The rear eye of a linear actuator that lifts a robot's arm needs a pin to swing on. The eye has a 25 mm bore and is 20 mm wide; it hangs midway between two 20 mm aluminium plates, 42 mm apart, with 25 mm bores, and loose sleeves fill the gaps beside it. The actuator pushes and pulls with up to 20 kN and swings by less than 20° each way. The pin stands in the rain, must come out from either side for service, and has a 34 mm cover cap with an M6 countersunk screw at each end; one robot has one, so 20 a year.

With 20 kN in the middle, each plate carries 10 kN. From the middle of a plate to the middle of each half of the eye is 26 mm, so the pin sees 260 Nm, or 170 MPa at 25 mm diameter. Mild steel would have little left for shock, so I turn it from pre-hardened 42CrMo4, which needs no later heat treatment that could bend it, and plate it with zinc.

It is one plain cylinder of 24.97 mm, with no head or shoulder, so it can be pushed out either way. At 82 mm it ends flush with the plates' outer faces, and the caps cover both bores. Each end has an M6 thread 16 mm deep for its cap. With one cap off, the bare end can be driven, and the pin leaves with its other cap. Chamfers of 0.5 mm guide it through plates, sleeves and eye.

CAD program (build123d, mm):

```python
"""Turret pin."""

import math
from functools import cache
from build123d import *

UP = (0, 0, 1)
SIDES = (1, -1)
SLIP = 0.03
LEAD = 0.5


def polar(r, angle, centre=(0, 0)):
    return centre[0] + r * math.cos(math.radians(angle)), centre[1] + r * math.sin(math.radians(angle))


def heading(a, b):
    return math.degrees(math.atan2(b[1] - a[1], b[0] - a[0]))


CHEEK_X = 21
CHEEK_T = 20
PIN_D = 25


def outline(points, plane=Plane.XY):
    """A face through points (u, v), or (u, v, corner radius)."""
    area = sum(a[0] * b[1] - a[1] * b[0] for a, b in zip(points, points[1:] + points[:1]))
    with BuildSketch(plane) as sketch:
        Polygon(*[p[:2] for p in (points if area > 0 else points[::-1])], align=None)
        for u, v, radius in (p for p in points if len(p) > 2):
            fillet(sketch.vertices().sort_by_distance((u, v, 0))[0], radius)
    return sketch.sketch


def section(*points):
    """Half section of a round piece through points (diameter, z), or (diameter, z, chamfer)."""
    flat, corners = [(p[0] / 2, p[1]) for p in points], []
    for k, p in enumerate(points):
        beside = (flat[k - 1], flat[(k + 1) % len(flat)])
        corners += [polar(p[2], heading(flat[k], q), flat[k]) for q in beside] if len(p) > 2 else [flat[k]]
    return outline(corners, Plane.XZ)


def facing(point, out):
    """A place at the point whose +Z looks along out."""
    return Plane(point, z_dir=out).location


def drill(d, depth, points, out=UP):
    """Holes from a face that looks along out."""
    with Locations(*[facing(p, out) for p in points]):
        Cylinder(d / 2, depth, align=(Align.CENTER, Align.CENTER, Align.MAX), mode=Mode.SUBTRACT)


def tap(m, depth, points, out=UP):
    """Tapped holes, drawn at their major diameter."""
    drill(m, depth, points, out)


def pin(half, d=PIN_D):
    """A pin that is screwed at both ends."""
    with BuildPart() as p:
        revolve(section((0, -half), (d - SLIP, -half, LEAD), (d - SLIP, half, LEAD), (0, half)), Axis.Z)
        for s in SIDES:
            tap(6, 16, [(0, 0, s * half)], (0, 0, s))
    return p.part


@cache
def make_turret_pin():
    return pin(CHEEK_X + CHEEK_T)


result = make_turret_pin()
```
